The back wall of a small robot's chest braces two side walls 88 mm apart and carries the battery. Heights count from its lower edge and widths from its middle: M3 threads in floor and top at ±20, heights 3 and 71; M2 screws through the side walls at 8, 32.5 and 69.5; a guard below the battery with M3 threads at ±28, height 16; a 120 g pack, 86 × 29 × 17 mm with round ends, centred at 51, with two 2.5 mm straps at ±28; and chest leads that come out just below the pack. Twenty-four servo plugs, 2.54 mm apart and each 2.4 wide, pass through at heights 21.1 to 28.7, each with a key 0.8 wide and 1.2 high underneath, onto header pins that end 1.5 mm inside the wall's outer face, and must not go in wrongly; at the left edge two 3 mm solder cups, 5 apart, centred 41.5 out at height 24, need room. One a year.

Screws enter this wall from both sides, so it is 6 mm acetal, milled, with M2 threads in its edges.

The pack lies in a pocket 3 mm deep. Its ends are round, so at that depth it is only 82 mm long, and an 83 × 31 pocket holds it. The upper two edge threads lie 3 mm above and below the pocket, because beside it they would break into it. Four slots pass the straps. A 42 × 32 window behind the pack reaches 5 mm below it and lets the chest leads out.

The plug window is 8 mm high for plugs of 7.6, so a plug can't enter a row too high or low. Each column has a keyway in the lower edge only. A plug turned over measures 8.8 with its key and stops on the frame before it meets a pin.

A notch in the left edge, 8.4 high and 4.2 deep, clears the two solder cups.

The model, in CadQuery:

```python
"""Back frame. Stands between the lattice sides and braces them, x to the right. The battery lies in its pocket, and the plug window shrouds the servo header:
a plug that is turned over or a row off stops on the frame before it meets a pin"""

import cadquery as cq

PLATE, THIN = 6, 3  # acetal sheet, and the same thinned
LEAD_IN = 0.3
POCKET_R, WINDOW_R = 1.7, 4  # inside corners: the smallest for the 3 mm cutter, and a large window's
CLEAR = {2: 2.2, 2.5: 2.7, 3: 3.2}
PITCH = {2: 0.4, 2.5: 0.45, 3: 0.5}
TAP_DRILL = {2: 1.6, 2.5: 2.05, 3: 2.5}
TIE_T = 1
TORSO_W = 94
TORSO_H = 74
EDGE_SCREWS = (8, 32.5, 69.5)  # the sides run on over the back frame's edges, and are screwed to them at these heights
BACK_SCREW_X, TIE_X, TIE_SLOT = 20, 28, (6, 3.6)
LEAD_WINDOW, LEAD_WINDOW_Z = (42, 32), 47.5  # for the chest servos' leads
PLUG_WINDOW, KEYWAY_W, KEYWAY_DROP = (65, 8), 1.5, 0.6  # one plug high, with a keyway under each column
BATTERY, BATTERY_Z, BATTERY_POCKET, BATTERY_SUNK = (86, 17, 29), 51, (83, 31), 3  # five 2/3 A cells side by side
GUARD_Z = 13
GUARD_SCREW_X = 28
INLET = (9.9, 5, 9)
INLET_NOTCH = (4.2, 8.4)
BOARD_T = 1.6
PIN_PITCH = 2.54
CHANNELS = 24
SPACER_LOW = 10
SPACER_HIGH = 11.1


def row(count):
    return [(k - (count - 1) / 2) * PIN_PITCH for k in range(count)]


TORSO_IN = TORSO_W / 2 - THIN
BACK_HOLES = [(x, y) for x in (-BACK_SCREW_X, BACK_SCREW_X) for y in (PLATE / 2, TORSO_H - PLATE / 2)]
CARRIER_Z = PLATE + SPACER_LOW + BOARD_T + SPACER_HIGH  # underside of the board that holds the servo header, over this wall's lower edge
PLUG_Z = CARRIER_Z - 1.5 * PIN_PITCH
KEYWAYS = [(x, PLUG_Z - PLUG_WINDOW[1] / 2 - KEYWAY_DROP) for x in row(CHANNELS)]
TIE_SLOTS = [(x, BATTERY_Z + k * (BATTERY[2] + TIE_T) / 2) for x in (-TIE_X, TIE_X) for k in (-1, 1)]
GUARD_HOLES = [(x, GUARD_Z + PLATE / 2) for x in (-GUARD_SCREW_X, GUARD_SCREW_X)]
INLET_Z = GUARD_Z + PLATE + INLET[0] / 2


def recess(points, w, h, r, depth=PLATE):
    """Windows or pockets with round corners, cut from the top of the plate."""
    return (
        cq.Workplane(origin=(0, 0, PLATE - depth))
        .pushPoints(points)
        .box(w, h, depth, centered=(True, True, False))
        .edges("|Z")
        .fillet(r)
    )


def tapped(body, plane, points, d, grip):
    """Blind threads in the face that the plane lies on, for screws that go in by grip."""
    thread = grip + 2 * PITCH[d]
    face = cq.Workplane(plane)
    body = body.copyWorkplane(face).pushPoints(points).hole(d, thread)
    return body.copyWorkplane(face).pushPoints(points).hole(TAP_DRILL[d], thread + 2 * PITCH[d])


part = cq.Workplane().box(2 * TORSO_IN, TORSO_H, PLATE, centered=(True, False, False))

# plug window, with a lead-in round its mouth
plug_mouth = cq.selectors.BoxSelector(
    (-PLUG_WINDOW[0] / 2 - 0.1, PLUG_Z - PLUG_WINDOW[1] / 2 - 0.1, PLATE - 0.1),
    (PLUG_WINDOW[0] / 2 + 0.1, PLUG_Z + PLUG_WINDOW[1] / 2 + 0.1, PLATE + 0.1),
    boundingbox=True,
)
part = part.cut(recess([(0, PLUG_Z)], *PLUG_WINDOW, POCKET_R)).edges(plug_mouth).chamfer(LEAD_IN)

part = (
    part.cut(recess([(-TORSO_IN, INLET_Z)], 2 * INLET_NOTCH[0], INLET_NOTCH[1], POCKET_R))
    .cut(recess([(0, BATTERY_Z)], *BATTERY_POCKET, POCKET_R, BATTERY_SUNK))
    .cut(recess([(0, LEAD_WINDOW_Z)], *LEAD_WINDOW, WINDOW_R))
    .cut(recess(TIE_SLOTS, *TIE_SLOT, POCKET_R))
)

keyways = (
    cq.Workplane()
    .pushPoints([(x, y + KEYWAY_W / 2) for x, y in KEYWAYS])
    .slot2D(2 * KEYWAY_W, KEYWAY_W, 90)
    .extrude(PLATE)
)
screw_holes = cq.Workplane().pushPoints(BACK_HOLES + GUARD_HOLES).circle(CLEAR[3] / 2).extrude(PLATE)
part = part.cut(keyways).cut(screw_holes)

for s in (-1, 1):
    edge = cq.Plane(origin=(s * TORSO_IN, 0, PLATE / 2), xDir=(0, 1, 0), normal=(s, 0, 0))
    part = tapped(part, edge, [(y, 0) for y in EDGE_SCREWS], 2, 4.6)

result = part
```
